A steel worm drives this gear, which turns the pinion shaft of a prosthetic gripper and must also hold the grip when the motor is off. The worm has one right-hand start of module 0.6 on a 9 mm pitch diameter, with 20 degree flanks, and its axis passes 14.7 mm from the shaft's. The shaft ends in a hexagon 5.95 mm across flats and 5.8 mm long, beyond a shoulder of 7.95 mm diameter; an M3 screw with a 7 mm washer closes the end. The gear turns in a pocket of 22.2 mm diameter, greased but not sealed. It transmits 1.4 N m in use and must hold 3.5 N m when the jaws are forced. Yearly need: 150.

The centre distance leaves a pitch radius of 14.7 - 4.5 = 10.2 mm, which at module 0.6 means 34 teeth. The tips reach 21.6 mm across, inside the 22.2 mm pocket. Phosphor bronze runs well against a steel worm.

The teeth are hobbed at the worm's lead angle of 3.8 degrees and throated, so that they wrap round the worm: a hob of the worm's 9 mm pitch diameter is fed radially into the 21.6 mm blank, to the 14.7 mm centre distance. The face is 6 mm wide. Holding 3.5 N m puts 345 N on a tooth. With a form factor of 2.7 that is 345 x 2.7 / (6 x 0.6) = 260 MPa if the whole face carries it, which is close to what the bronze bears and needs a test. A straight tooth would touch the round worm only at mid-face. Spreading at 45 degrees down a tooth 1.35 mm high, the load would reach 2.7 mm of the root, and the stress there would be about 345 x 2.7 / (2.7 x 0.6) = 575 MPa, while even hard phosphor bronze bar yields at about 450 MPa.

The middle of the face must stay within 0.1 mm of the worm's axis. The shaft's end play of 0.2 mm, 0.1 mm each way, would use that up alone, so the shaft's designer is asked for 0.15 mm of shims beside the pinion, which leave 0.05 mm of it. They go on the wheel's side of the pinion, and so hold the wheel 0.075 mm too near to it. Shims of 7 mm bore between shoulder and wheel, which can only move the wheel away, then bring it to the middle.

The bore is a broached 6 mm hexagon, which carries the torque without a key. At 6 mm the wheel is 0.2 mm longer than the shaft's hexagon, so the end screw clamps it. A 7.6 mm lead-in guides the broach, but leaves less than 0.2 mm of ring on the shoulder, so the screw is tightened lightly and locked with adhesive.

The model, in CadQuery:

```python
"""Worm wheel."""

import math
import cadquery as cq


def toward(point, length, angle):
    """The point that lies length away from point, at angle from +x."""
    return (point[0] + length * math.cos(math.radians(angle)), point[1] + length * math.sin(math.radians(angle)))


LEAD_IN = 0.3
PRESSURE_ANGLE, BACKLASH = 20, 0.05  # each gear's teeth are so much thinner
WORM_MODULE = 0.6
WORM_D = 9
WHEEL_TEETH = 34
WHEEL_T = 6
HEX_AF = 6
WHEEL_MOUTH_D = 7.6


def gear_radii(module, teeth, shift, helix):
    """Root, pitch and tip radius."""
    pitch = module * teeth / 2 / math.cos(math.radians(helix))
    return pitch + module * (shift - 1.25), pitch, pitch + module * (shift + 1)


def tooth_gap(gear):
    """The room between two involute teeth, about +x."""
    (module, teeth, shift, _), (root, pitch, tip), pressure = gear, gear_radii(*gear), math.radians(PRESSURE_ANGLE)

    def flank(radius, side):
        roll = math.acos(min(pitch * math.cos(pressure) / radius, 1))
        half = (math.pi / 2 - 2 * shift * math.tan(pressure) + BACKLASH / module) / teeth + math.tan(roll) - roll - math.tan(pressure) + pressure
        return toward((0, 0), radius, side * math.degrees(half))

    radii = (root, (root + tip) / 2, tip + 0.05)
    return (
        cq.Workplane("XY")
        .moveTo(*flank(radii[0], -1))
        .threePointArc(flank(radii[1], -1), flank(radii[2], -1))
        .lineTo(tip + module, 0)
        .lineTo(*flank(radii[2], 1))
        .threePointArc(flank(radii[1], 1), flank(radii[0], 1))
        .close()
        .val()
    )


LEAD_ANGLE = math.degrees(math.asin(WORM_MODULE / WORM_D))
WHEEL = (WORM_MODULE, WHEEL_TEETH, 0, LEAD_ANGLE)
HOB_R = WORM_D / 2 + 1.25 * WORM_MODULE  # the hob has the worm's pitch diameter, and reaches the roots of the wheel's teeth

twist = math.degrees(math.tan(math.radians(LEAD_ANGLE)) / gear_radii(*WHEEL)[1])  # a mm, right-handed


def throated_gap(z):
    """The room between two teeth at z; the hob is round, and cuts less deep away from mid-face."""
    shift = (HOB_R - math.sqrt(HOB_R**2 - z**2)) / WORM_MODULE
    return tooth_gap((WORM_MODULE, WHEEL_TEETH, shift, LEAD_ANGLE)).moved(cq.Location((0, 0, z), (0, 0, 1), twist * z))


tip_r = gear_radii(*WHEEL)[2]
sections = [throated_gap(k * (WHEEL_T / 2 + 0.1) / 3) for k in range(-3, 4)]
gap = (
    cq.Workplane(obj=cq.Solid.makeLoft(sections, True))
    .intersect(cq.Workplane("XY").circle(tip_r + 0.03).extrude(WHEEL_T, both=True))  # ends just outside the blank, clear of the next gap
    .val()
)
gaps = (
    cq.Workplane("XY")
    .polarArray(0, 180 / WHEEL_TEETH, 360, WHEEL_TEETH)
    .eachpoint(lambda loc: gap.moved(loc))
)
hexagon = (
    cq.Workplane("XY")
    .polygon(6, HEX_AF / math.cos(math.radians(30)))
    .extrude(WHEEL_T, both=True)
)

result = (
    cq.Workplane("XY")
    .circle(tip_r)
    .extrude(WHEEL_T / 2, both=True)
    .edges("%CIRCLE and (>Z or <Z)")
    .chamfer(LEAD_IN)
    .faces(">Z")
    .workplane()
    .cskHole(HEX_AF - 0.2, WHEEL_MOUTH_D, 90)
    .cut(hexagon)
    .cut(gaps)
)
```
